Under the load lock of our microscope hang a motor, a valve, hoses and cables. Two upright side sheets of 1.5 mm steel flank them. This piece closes the sloping front between those sheets. It should keep fingers and stray objects away from the hoses and cables, let the motor's warmth out, and look tidy from where the operator stands.

The side sheets' inner faces are 353 mm apart. From the top of their front edges, the slope runs 81 mm back and 163 mm down to the foot. The screen should lie flush with these edges and hold the two sheets together as one skirt, which is taken off for service. It carries nothing but its own weight and the odd knock, in ordinary room air. We make 60 microscopes a year, with one screen each.

The opening is 353 mm wide and √(81² + 163²) = 182 mm along the slope. A flat perforated sheet of that size fills it.

- **Material:** 1 mm DC01. It welds to the steel side sheets, and the whole skirt is then painted.
- **Holes:** 5 mm, too small for a finger. They are staggered at 8 mm pitch, which leaves 3 mm of metal between neighbours. The 1063 holes open about a third of the sheet to the air.
- **Process:** punching, because each of these many round holes takes one stroke. The sheet is held by a margin that is parted off at the end.
- **Plain edges:** the field stops 6 mm from each side and about 5 mm from top and foot. The sides thus have solid metal for the welds, and no hole is cut open at an edge.

The screen needs no folds, since the side sheets stiffen its two short edges.

CAD program (build123d, mm):

```python
"""Skirt screen, drawn flat about the middle of its outer face: y runs up the slope, and z points out of the skirt."""

from math import pi, sin
from build123d import *

ADD = Mode.ADD
CUT = Mode.SUBTRACT
FLOOR = Location()
PANEL_T = 1.5
LOCK_Z = (-106, 6)
SKIRT_X, SKIRT_TOP_Y, SKIRT_FOOT = 178, -508, (-427, -272)
SCREEN_T, SCREEN_HOLE, SCREEN_FIELD = 1, 5, (8, 43, 25)
SKIRT_SLOPE = Vector(0, SKIRT_TOP_Y - SKIRT_FOOT[0], LOCK_Z[0] - 3 - SKIRT_FOOT[1])


def block(xs, ys, zs, mode=ADD):
    with Locations(tuple(sum(pair) / 2 for pair in (xs, ys, zs))):
        Box(*(abs(b - a) for a, b in (xs, ys, zs)), mode=mode)


def staggered(pitch, across, rows):
    """Middles of a field of holes at 60 degrees, about the origin."""
    return [((i - (across - 1 - j % 2) / 2) * pitch, (j - (rows - 1) / 2) * pitch * sin(pi / 3)) for j in range(rows) for i in range(across - j % 2)]


def perforate(place, t, hole, middles):
    """Punches the wire hole at each of middles through the sheet that lies under the xy plane of place."""
    with BuildPart(mode=Mode.PRIVATE) as punch:
        extrude(Face(hole), amount=t + 1, both=True)
    with Locations(*(place * Pos(u, v) for u, v in middles)):
        add(punch.part, mode=CUT)


with BuildPart() as screen:
    block((PANEL_T - SKIRT_X, SKIRT_X - PANEL_T), (-SKIRT_SLOPE.length / 2, SKIRT_SLOPE.length / 2), (-SCREEN_T, 0))
    perforate(FLOOR, SCREEN_T, Wire.make_circle(SCREEN_HOLE / 2), staggered(*SCREEN_FIELD))

result = screen.part
```
